- Job: holds a drone's motor controller over a vent in the belly, with its cooling fins in the outside air.
- Datum: outer face of the belly at the vent's centre; z points into the fuselage, square to the skin.
- Belly: 1.5 mm polycarbonate, rising aft at 13°, and about 2 mm higher 32 mm to each side. The vent is cut straight up, 38 × 68 mm in plan and so 70 mm long along the skin, long side fore and aft, corners 7 mm.
- Controller: 115 g, body 40 × 78 × 14 mm, underside at z = 4. Its fins, 36 × 66 mm, hang 8 mm below that.
- A flat strap crosses the controller's top, held by two M3 screws 52 mm apart in threaded inserts 4 mm long.
- The controller must lift out upwards.
- Frames stand 92 mm ahead of the centre and 56 mm behind.
- Loads to 3.8 g; -15 to 40 °C, rain through the vent.
- 100 a year.

The belly curves both ways and the controller is flat, so this piece is mostly a shaped packing between them. Sintered PA12 gives that underside without a tool.

The underside follows the skin with a 0.1 mm glue line. A 64 × 92 mm outline round the vent leaves a bond 11 to 13 mm wide, ample for 115 g × 3.8 g = 4.3 N.

The cradle's own opening, 38 × 68 mm, passes straight through, so the seat is only what the body overlaps: 1 mm along the sides and 5 mm at the ends. The ends do the carrying. A 3 mm rim, 0.3 mm clear all round, stops the body sliding.

Two 10 mm bosses stand at the strap's screws. They end 1 mm above the controller's top. Level with it, they would take the strap without letting it press on the controller, and sintering's ±0.3 mm could leave that loose by as much. A 2 mm pad of soft closed-cell foam under the strap, 16 × 40 mm, fills the gap of 0.7 to 1.3 mm and holds the controller down: 4.3 N over the pad is 7 kPa, and such foam gives about 14 kPa when squeezed by only a quarter. Their 4 mm holes are 7 mm deep, which leaves 3 mm spare under the inserts. Nothing overhangs the body, so it lifts straight out.

CAD program (CadQuery, mm):

```python
"""Controller cradle. Bonded round the belly vent; it holds the cruise controller with its fins in the outside air.

Drawn in its place in the fuselage, y aft and z up. The brief's datum is CRADLE, at (0, 282, 193), its z leaning 13 degrees forward.
"""

import math
import cadquery as cq

BOND = 0.1  # glue line
DRAFT = 1.5
PAST = 3  # the half fuselage body reaches this far past the middle plane
POD_ROWS = [(-708, 8, 280, 296, 2, 2), (-700, 27, 265, 310, 2, 2), (-675, 54, 245, 333, 2.1, 2), (-630, 79, 226, 360, 2.3, 2),
            (-560, 100, 207, 388, 2.6, 2.1), (-450, 117, 188, 413, 3, 2.3), (-300, 125, 175, 429, 3.5, 2.5), (-150, 126, 174, 433, 3.5, 2.5),
            (0, 124, 175, 431, 3.1, 2.5), (190, 117, 177, 418, 2.9, 2.8), (300, 99, 197, 397, 2.7, 2.6), (400, 70, 227, 364, 2.4, 2.2),
            (460, 49, 244, 339, 2.1, 2.1), (490, 37, 251, 325, 2, 2)]
POD_WALL = 1.5
VENT_Y, VENT = 282, (38, 68)
CRUISE_ESC_BODY = (40, 78, 14)
CRADLE_SEAT = 4
CRADLE_SCREW_X = 26
STRAP_PAD = 1  # foam between controller and strap, squeezed from 2


def blend(rows, y):
    """The sizes at y, on curves through the rows that never overshoot them and start as a round nose."""
    spots = [math.sqrt(r[0] - rows[0][0] + 1) for r in rows]
    steps = [b - a for a, b in zip(spots, spots[1:])]
    rates = [[(v - u) / h for u, v in zip(a[1:], b[1:])] for a, b, h in zip(rows, rows[1:], steps)]
    slopes = [rates[0], *([2 * p * q / (p + q) if p * q > 0 else 0 for p, q in zip(a, b)] for a, b in zip(rates, rates[1:])), rates[-1]]
    at = math.sqrt(y - rows[0][0] + 1)
    k = sum(spot <= at for spot in spots[1:-1])
    t, h = (at - spots[k]) / steps[k], steps[k]
    return [(1 + 2 * t) * (1 - t) ** 2 * a + t * (1 - t) ** 2 * h * p + t * t * (3 - 2 * t) * b + t * t * (t - 1) * h * q
            for a, b, p, q in zip(rows[k][1:], rows[k + 1][1:], slopes[k], slopes[k + 1])]


def arch(turn, wide, high, n):
    """A point of a half section over its parting, turn 0 to pi; it leans in by the draft and runs on straight below the parting."""
    c, s = math.cos(turn), math.sin(turn)
    r = (abs(c) ** n + max(s, 0) ** n) ** (-1 / n)
    return (wide - math.tan(math.radians(DRAFT)) * high * r * s) * r * c, high * r * s


def pod_point(y, turn):
    half, belly, crown, below, above = blend(POD_ROWS, y)
    z, x = arch(turn, (crown - belly) / 2, half, above if turn < math.pi / 2 else below)
    return cq.Vector(x, y, (crown + belly) / 2 + z)


def pod_normal(y, turn):
    across = pod_point(y, turn + 0.001) - pod_point(y, turn - 0.001)
    return across.cross(pod_point(y + 0.01, turn) - pod_point(y, turn)).normalized()


def stations(first, last, count):
    """Sections that lie close at the nose and wider apart behind it."""
    return [first - 1 + (1 + (math.sqrt(last - first + 1) - 1) * k / count) ** 2 for k in range(count + 1)]


def pod_body(wall, past):
    """A smooth half body on one side of its parting plane, wall inside the outer surface and reaching past the parting."""
    sections = []
    for y in [*stations(POD_ROWS[0][0], 340, 36), 385, 420, 445, 465, 480, POD_ROWS[-1][0] + past]:
        over = math.atan(past / pod_point(y, math.pi / 2).x)
        turns = [-over + (math.pi + 2 * over) * k / 20 for k in range(21)]
        normals = [pod_normal(y, t) for t in turns]
        shift = round(-wall * sum(n.y for n in normals) / len(normals), 2)
        ring = [pod_point(y, t) + cq.Vector(0, shift, 0) - cq.Vector(n.x, 0, n.z) * ((wall + n.y * shift) / (1 - n.y ** 2))
                for t, n in zip(turns, normals)]
        for k in (0, -1):
            ring[k] = cq.Vector(-past, ring[k].y, ring[k].z)
        sections.append(cq.Wire.assembleEdges([
            cq.Edge.makeSpline(ring, parameters=list(range(21))),
            cq.Edge.makeLine(ring[-1], ring[0]),
        ]))
    return cq.Workplane(obj=cq.Solid.makeLoft(sections))


along = pod_point(VENT_Y + 0.5, math.pi) - pod_point(VENT_Y - 0.5, math.pi)
CRADLE = cq.Plane(origin=pod_point(VENT_Y, math.pi), xDir=(1, 0, 0), normal=cq.Vector(1, 0, 0).cross(along))


def rod(x, diameter, start, end):
    """A cylinder along the cradle's z axis, x out from its middle."""
    return cq.Workplane(CRADLE).workplane(offset=start).center(x, 0).circle(diameter / 2).extrude(end - start)


def slab(wide, long, corner, start, end):
    """A rounded rectangle on the cradle, from start to end along its z."""
    outline = cq.Sketch().rect(wide, long).vertices().fillet(corner)
    return cq.Workplane(CRADLE).workplane(offset=start).placeSketch(outline).extrude(end - start)


wide, long, high = CRUISE_ESC_BODY
STRAP_SEAT = CRADLE_SEAT + high + STRAP_PAD

port_side = cq.Workplane("XY", origin=(0, 0, 100)).box(100, 500, 200, centered=False)

result = (
    slab(wide + 24, long + 14, 8, -5, CRADLE_SEAT + 3)
    .intersect(port_side)
    .intersect(pod_body(POD_WALL + BOND, PAST))
    .union(rod(CRADLE_SCREW_X, 10, CRADLE_SEAT + 1, STRAP_SEAT))
    .cut(rod(CRADLE_SCREW_X, 4, STRAP_SEAT - 7, STRAP_SEAT))
    .mirror("YZ", union=True)
    .cut(slab(wide + 0.6, long + 0.6, 2, CRADLE_SEAT, CRADLE_SEAT + high))
    .cut(slab(*VENT, 7, -5, high))
)
```
